- Task: hold a small wheel at each end of a scrubber's squeegee, so that the rubber lips fold by 3 mm and no more.
- Datum: the machine's centre plane, and the unfolded lips' lower edge as height 0.
- Squeegee channel: flat top at 38 mm height. M4 threads 222 and 246 mm out, on one line. The channel ends about 260 mm out; the lips reach 264 mm.
- Wheel: 45 mm diameter, 15 mm wide, on an 8 mm shoulder screw with a 16 mm shoulder and an M6 thread 9 mm long. It runs outside the lips.
- Wheel and screw stay within 310 mm of the centre plane.
- Load: a foot resting on the squeegee's end, 300 N up through the wheel.
- Wet floor, detergent. 4,000 a year.

The wheel should carry once the lips have folded 3 mm, so its axle sits 22.5 + 3 = 25.5 mm above their free edge. That is below the channel's top and beyond its end, which makes the part an angle: a foot on top and a leg hanging down outside.

I bend it from 3 mm S235, 26 mm wide, and paint it. The leg's outer face is at 271 mm, so the wheel clears the lips, and a thin nut fits on the screw behind the leg. The whole stays within 293 mm.

The load lifts the foot off the channel's end, so the outer screw has to hold it, 33 mm inside the wheel's middle. That gives 300 × 33 = 9.9 N m on 32 mm³ beside the screw's hole, or about 310 MPa against a yield of 235. Such a step can leave the foot slightly bent. I accept that, because two screws change it.

The part in FreeCAD (millimetres):

```python
"""Support bracket."""

import FreeCAD as App
import Part
from FreeCAD import Vector

CLEAR = {3: 3.4, 4: 4.5, 5: 5.5, 6: 6.6, 8: 9, 10: 11}  # clearance holes
CARRIER_Z = (20, 38)
SUPPORT_X = (212, 271)
SUPPORT_WIDTH = 26
SUPPORT_SCREW_X = (222, 246)
SUPPORT_WHEEL = (45, 15)
BLADE_FOLD = 3  # the lips fold by this much before the wheels carry
SUPPORT_Z = SUPPORT_WHEEL[0] / 2 + BLADE_FOLD
ARM_T = 3


def bend_radius(t):
    return t if t < 3 else 1.25 * t


def edges_at(shape, points):
    """The edges whose centres lie at the given points."""
    return [e for e in shape.Edges if any(e.CenterOfMass.distanceToPoint(p) < 1e-4 for p in points)]


ARM_Z = CARRIER_Z[1]


def make_support_bracket():
    (x0, x1), half, axle = SUPPORT_X, SUPPORT_WIDTH / 2, SUPPORT_Z
    bottom, top = axle - 10, ARM_Z + ARM_T
    r = bend_radius(ARM_T)

    # L section, extruded across the width
    section = [
        (x1, bottom),
        (x1, top),
        (x0, top),
        (x0, ARM_Z),
        (x1 - ARM_T, ARM_Z),
        (x1 - ARM_T, bottom),
    ]
    points = [Vector(x, -half, z) for x, z in section]
    bracket = Part.Face(Part.makePolygon(points + points[:1])).extrude(Vector(0, 2 * half, 0))

    # outside and inside of the bend
    bracket = bracket.makeFillet(r + ARM_T, edges_at(bracket, [Vector(x1, 0, top)]))
    bracket = bracket.makeFillet(r, edges_at(bracket, [Vector(x1 - ARM_T, 0, ARM_Z)]))

    # lower corners of the upright leg
    corners = [Vector(x1 - ARM_T / 2, y, bottom) for y in (-half, half)]
    bracket = bracket.makeFillet(8, edges_at(bracket, corners))

    # screw holes and axle hole
    holes = [Part.makeCylinder(CLEAR[4] / 2, ARM_T + 2, Vector(x, 0, ARM_Z - 1)) for x in SUPPORT_SCREW_X]
    holes.append(Part.makeCylinder(6 / 2, ARM_T + 2, Vector(x1 - ARM_T - 1, 0, axle), Vector(1, 0, 0)))
    return bracket.cut(holes)


result = make_support_bracket()
Part.show(result)
```
